Standing on a 15 mm thick aluminium bus, this part brings 600 A up to a bolted cable connector. Taking the bus's top as datum, its contact face lies 117.4 mm up and its foot is located by a 20 mm hole and welded above and below the bus, with the lower weld sunk. The connector's 5/8-11 stud needs at least 29 mm of thread and is tightened to 75 N m, a pull of 900 N may follow, or a fault of 25 kA for ten cycles that pushes the tip sideways with 560 N, and a rubber cone moulded round the upper 81 mm narrows to 39.9 mm, with the mould's core sealing on the metal tip. The yearly need is 6,000.

The bus is aluminium and the joint is a weld, so the post is 6101-T6 too. A diameter of 30 mm leaves 7 mm of metal round the thread and 5 mm of rubber at the cone's tip.

The face is 28 mm across, 392 mm² net of the hole. Tightening to 75 N m pulls with about 24 kN, which presses the face with 60 MPa; at 117 mm from the weld the metal keeps its temper. A fault's 560 N at the tip puts 66 N m on the foot, about 33 MPa in a 4 mm weld fillet, where softened metal yields at about 69 MPa. A bevel at 30 degrees to the axis gives the mould's core a surface to close on.

The spigot is turned to 19.9 mm and 10 mm long with a 1 mm chamfer, so it ends inside the bus and leaves a pit for the lower weld. Face, bevel and thread are cut after welding, when heat can no longer distort them. The hole is drilled to 42 mm and tapped to 37 mm, leaving 30 mm of full thread above the tap's lead.

The model, in FreeCAD:

```python
"""Bushing post."""

from math import radians, tan
import FreeCAD as App
import Part
from FreeCAD import Vector

CHANNEL_Z = 54
SHEET = 2.5
BODY_H = 48
ROOF_Z = CHANNEL_Z - SHEET
BUS_Z = ROOF_Z - BODY_H / 2
POST_Z = 152.4
BUS_T = 15
POST_D, POST_FACE_D, POST_SPIGOT_D = 30, 28, 20
TIP_BEVEL = 30  # to the axis; face, bevel and thread are cut after welding, and the mould's cores close on them
SPIGOT_L = 10  # ends inside the bus, so that its weld lies sunk
SPIGOT_PLAY, SPIGOT_CHAMFER, EDGE_BREAK = 0.1, 1, 0.5
UNC_5_8 = (15.875, 25.4 / 11)
POST_HOLE = {"thread": UNC_5_8, "deep": 37, "drill": 13.5, "drill_deep": 42}  # 30 of full thread above the tap's lead
DRILL_POINT = 118
BUS_TOP_Z = BUS_Z + BUS_T / 2
POST_H = POST_Z - BUS_TOP_Z
POST = (POST_D, POST_FACE_D, POST_H)


def drill_point(d):
    return d / 2 / tan(radians(DRILL_POINT / 2))


def turned(points):
    """Solid of revolution about Z from a closed profile of (radius, z) points."""
    profile = Part.makePolygon([Vector(r, 0, z) for r, z in points + points[:1]])
    return Part.Face(profile).revolve(Vector(0, 0, 0), Vector(0, 0, 1), 360)


def plain_post(d, face_d, high):
    """Round conductor that stands on the bus, bevelled round its contact face."""
    bevel_h = (d - face_d) / 2 / tan(radians(TIP_BEVEL))
    return turned([(0, 0), (d / 2, 0), (d / 2, high - bevel_h), (face_d / 2, high), (0, high)])


def tapped_post(d, face_d, high, spigot_d, thread, deep, drill, drill_deep):
    """A post with a spigot below and a blind thread above."""
    r = thread[0] / 2
    spigot = Part.makeCylinder((spigot_d - SPIGOT_PLAY) / 2, SPIGOT_L, Vector(0, 0, -SPIGOT_L))
    bottom = [e for e in spigot.Edges if abs(e.CenterOfMass.z + SPIGOT_L) < 0.001]
    spigot = spigot.makeChamfer(SPIGOT_CHAMFER, bottom)
    post = plain_post(d, face_d, high).fuse(spigot).removeSplitter()
    hole = turned([(0, high - drill_deep - drill_point(drill)), (drill / 2, high - drill_deep),
                   (drill / 2, high - deep), (r, high - deep),
                   (r, high - EDGE_BREAK), (r + EDGE_BREAK, high), (0, high)])
    return post.cut(hole)


result = tapped_post(*POST, POST_SPIGOT_D, **POST_HOLE)
Part.show(result)
```
